On each side of a breaker's mechanism a 4 mm thick swinging arm needs a pin, the same on both sides. Measured outward from the mechanism plate's outer face, the arm lies at 15 to 19 mm, the loop of an opening spring (2 mm wire, 8 mm inside) pulls at 26 mm with about 200 N, and on the left side only an indicator flag with a 6.4 mm slot follows the pin between 0.1 and 4.1 mm. The pin must not touch the plate. 6,000 pieces a year, 10,000 swings each.

One straight pin through the arm can serve both sides of it. It is 6 mm in diameter, which runs in the flag's 6.4 mm slot, and is pressed into a reamed hole in the arm. It is 30 mm long and starts 0.5 mm off the plate, so it covers nearly the whole thickness of the flag.

The spring pulls 7 mm outside the arm's face: 200 N x 7 mm bends the full section to 66 MPa, easy for C45. A groove 4.4 mm in diameter and 2.5 mm wide, centred 25.5 mm from the inner end, holds the 2 mm wire in line with the spring. Beyond it 3.25 mm remain as a head that keeps the loop on, 2.65 mm of them at full diameter and the rest chamfer.

The model, in CadQuery:

```python
"""Arm pin. Z points outward from its inner end, which lies 0.5 mm off the mechanism plate's outer face."""

import cadquery as cq

PLATE_T = 3  # cradle, breaker and mechanism plates
NECKS = {3: (1.8, 1), 4: (2.8, 1.4), 6: (4.4, 2.5)}  # grooves that keep a spring's loop on its post: diameter, width
MECH_X = 35  # inner faces of the mechanism plates, from the breaker's middle
MECH_OUT = MECH_X + PLATE_T
OPENER_X = 64
ARM_PIN_X = MECH_OUT + 0.5


def make_neck_pin(d, length, at):
    neck, wide = NECKS[d]
    groove = cq.Workplane("XY", origin=(0, 0, at - wide / 2)).circle(d).circle(neck / 2).extrude(wide)
    return (
        cq.Workplane("XY")
        .circle(d / 2)
        .extrude(length)
        .faces("<Z or >Z")
        .edges()
        .chamfer(0.1 * d)
        .cut(groove)
    )


result = make_neck_pin(6, 30, OPENER_X - ARM_PIN_X)
```
